A balance raises and lowers its calibration weight with a motor, a cam and a lift arm. This part holds them on a steel chassis.

Datum: chassis top z = 0, midline x = 0, arm's axis y = 0. All axes run along x: arm at z = 32; cam at y = 24, z = 23; motor at y = 13.1, z = 46.4, which sets 25.8 mm between the gears, which mesh at x = 41 to 44. Arm and cam turn on 6.35 mm shafts, and with their spacers need 91.3 mm between supports, from x = -37.3 to 54. The motor sits outside the right support: 7 mm boss, M2.5 threads 4.5 mm deep at 7.5 mm before and behind its axis. A cam sensor inside the same support takes an M2.5 screw at y = 31.5, z = 10.3.

The chassis has M3 threads at (±7, 15), (45, 1) and (-27, 29); the first two take pillars. Stay within y = -8 to 36 and below z = 55.

In a 20 g knock the arm's shaft pushes down with 417 N, 228 N of it at the right; the cam's pushes up with 225 N. Dry; 3,000 a year.

Two upright supports and a floor make a U, so I laser-cut one blank and bend it twice on a brake. Galvanised steel sheet, 1.52 mm thick, needs no further coating in a dry housing.

The holes for cam shaft and motor are cut in the same cheek in one pass. The 25.8 mm between these holes therefore does not depend on the bends. The shafts' far ends do, and their 6.55 mm holes leave 0.2 mm for that. The motor also tilts with its cheek: the gears mesh 13 mm inside the cheek's outer face, where 1° of error in the bend shifts the pinion by 13 x sin 1° = 0.2 mm. The drawing must hold that bend to 90 ± 0.5°, which keeps the shift to 0.1 mm.

In a knock the arm's hole in the right cheek is pressed with 228 / (6.35 x 1.52) = 24 MPa, far below yield. The sheet is also thin enough for the motor's screws: an M2.5 x 5 reaches 3.5 mm into threads 4.5 mm deep.

The right cheek is 54.4 mm high, to carry the motor's axis 8 mm below its top edge. The left one carries only shafts and stops at 39 mm. Both are 43 mm wide, which takes in all three axes and the sensor's screw. Four 3.4 mm holes in the floor match the chassis; pillars through two of them help to clamp it down.

CAD program (OpenSCAD, mm):

```openscad
// Drive bracket. x and z are as in the brief; y is 58 mm more, so the arm's axis lies at y = 58.

$fn = 96;

GAUGE = 1.52;
BEND_R = 1.6;
ARM_Z = 7;
ARM_T = 3.04;
ARM_PIVOT = [58, 32];
CAM_R = 11;
CAM_THROW = 2;
FLAG_R = [12, 13.5];
CAM_AT = [82, ARM_Z + ARM_T + CAM_R + CAM_THROW];
MODULE = 1;
PINION_TEETH = 17;
WHEEL_TEETH = 34;
MESH_ANGLE = 115;
CENTRES = MODULE * (PINION_TEETH + WHEEL_TEETH) / 2 + 0.3;  // the load lifts the wheel by its play
MOTOR_AT = CAM_AT + CENTRES * [cos(MESH_ANGLE), sin(MESH_ANGLE)];
MOTOR_HOLES = 15;
CHEEK_X = [-37.3, 54];  // inner faces
BRACKET_Y = [51, 94];
SHAFT_D = 6.35;
COLUMNS = [[-7, 73], [7, 73]];
BRACKET_SCREWS = [[45, 59], [-27, 87]];
SENSOR_SCREW = [CAM_AT[0] + 7.5, CAM_AT[1] - (FLAG_R[0] + FLAG_R[1]) / 2];

MOTOR_X = CHEEK_X[1] + GAUGE;
MOTOR_SCREWS = [for (s = [-1, 1]) MOTOR_AT + [s * MOTOR_HOLES / 2, 0]];

left = CHEEK_X[0] - GAUGE;
left_top = ARM_PIVOT[1] + 7;
top = MOTOR_AT[1] + 8;
corner_r = 8;

// A rectangle between two corners, with its lower corners rounded.
module trough(low, high, r) {
    hull() {
        for (x = [low[0] + r, high[0] - r])
            translate([x, low[1] + r]) circle(r);
        translate([low[0], high[1] - 1]) square([high[0] - low[0], 1]);
    }
}

// Section of the bent sheet, in x and z; the right cheek runs past its top.
module bent() {
    difference() {
        trough([left, 0], [MOTOR_X, top + 1], BEND_R + GAUGE);
        trough([CHEEK_X[0], GAUGE], [CHEEK_X[1], top + 2], BEND_R);
        translate([left - 1, left_top]) square([GAUGE + 2, top]);
    }
}

// Side view of the bracket, in y and z.
module side() {
    hull() {
        translate([BRACKET_Y[0], -1]) square([BRACKET_Y[1] - BRACKET_Y[0], 1]);
        for (y = [BRACKET_Y[0] + corner_r, BRACKET_Y[1] - corner_r])
            translate([y, top - corner_r]) circle(corner_r);
    }
}

// A section drawn in x and z, between two values of y.
module along_y(y) {
    translate([0, y[1], 0]) rotate([90, 0, 0]) linear_extrude(y[1] - y[0]) children();
}

// A section drawn in y and z, between two values of x.
module along_x(x) {
    translate([x[0], 0, 0]) rotate([90, 0, 90]) linear_extrude(x[1] - x[0]) children();
}

module cross_hole(d, at, x) {
    translate([x[0], at[0], at[1]]) rotate([0, 90, 0]) cylinder(d = d, h = x[1] - x[0]);
}

difference() {
    intersection() {
        along_y([BRACKET_Y[0] - 1, BRACKET_Y[1] + 1]) bent();
        along_x([-50, 60]) side();
    }
    for (p = concat(COLUMNS, BRACKET_SCREWS))
        translate([p[0], p[1], -GAUGE / 2]) cylinder(d = 3.4, h = 2 * GAUGE);
    for (at = [ARM_PIVOT, CAM_AT])
        cross_hole(SHAFT_D + 0.2, at, [-50, 60]);
    cross_hole(7.2, MOTOR_AT, [50, 60]);
    for (at = concat(MOTOR_SCREWS, [SENSOR_SCREW]))
        cross_hole(2.9, at, [50, 60]);
}
```
